A push-in fitting for 4 mm polyurethane tube needs a seal against -80 kPa. It sits at the bottom of the fitting's bore, and heights run from the bore's floor toward the tube's entry.

- Bore: ø6.2, 3.4 mm deep; the floor has a ø4.2 hole.
- Tube: ø4, pushed through by hand and sometimes drawn out again.
- Metal claws above: their tips stand at 2.6 mm on a ø3.8 circle, and slope outward to ø5 at 3.3 mm. They open to about ø4.1 and must stay free.
- Oil mist, 5 to 40 °C.
- 20,000 pieces yearly.

The sleeve has to seal twice, on the bore and on the tube, without touching the claws. Outside it is ø6.5, so the bore squeezes it by 0.15 mm a side and holds it in place. Inside, a rounded lip of ø3.6 and 1.2 mm long meets the tube. Between bore and tube the rubber goes from 1.45 to 1.1 mm, a squeeze of about a quarter.

Squeezed rubber must go somewhere, so the sleeve is only 2.7 mm long in a bore 3.4 mm deep. Above the lip its inside opens as a cone from ø4.3 to ø5.7, which leaves the claws room to open.

Nitrile stands the oil. It is pressed in a mould that parts at the end faces, so no flash lies on the sealing lip.

The model, in FreeCAD:

```python
"""Seal sleeve. Its lip seals on the tube; its cone leaves room for the claws."""

import FreeCAD as App
import Part
from FreeCAD import Vector

EDGE = 0.3
SLEEVE_D, SLEEVE_LIP_D, SLEEVE_HEEL_D, SLEEVE_MOUTH_D = 6.5, 3.6, 4.3, 5.7
SLEEVE_L, SLEEVE_LIP_L = 2.7, 1.2  # the tube squeezes the lip by a quarter; the sleeve then grows longer, and stays clear of the opened claws

r, heel = SLEEVE_D / 2, SLEEVE_HEEL_D / 2
outline = Part.makePolygon([
    Vector(heel, 0, 0),
    Vector(r - EDGE, 0, 0),
    Vector(r, 0, EDGE),
    Vector(r, 0, SLEEVE_L),
    Vector(SLEEVE_MOUTH_D / 2, 0, SLEEVE_L),
    Vector(heel, 0, SLEEVE_LIP_L),
])
lip = Part.Arc(
    Vector(heel, 0, SLEEVE_LIP_L),
    Vector(SLEEVE_LIP_D / 2, 0, SLEEVE_LIP_L / 2),
    Vector(heel, 0, 0),
).toShape()
profile = Part.Face(Part.Wire(outline.Edges + [lip]))
sleeve = profile.revolve(Vector(0, 0, 0), Vector(0, 0, 1), 360)

result = sleeve
Part.show(result)
```
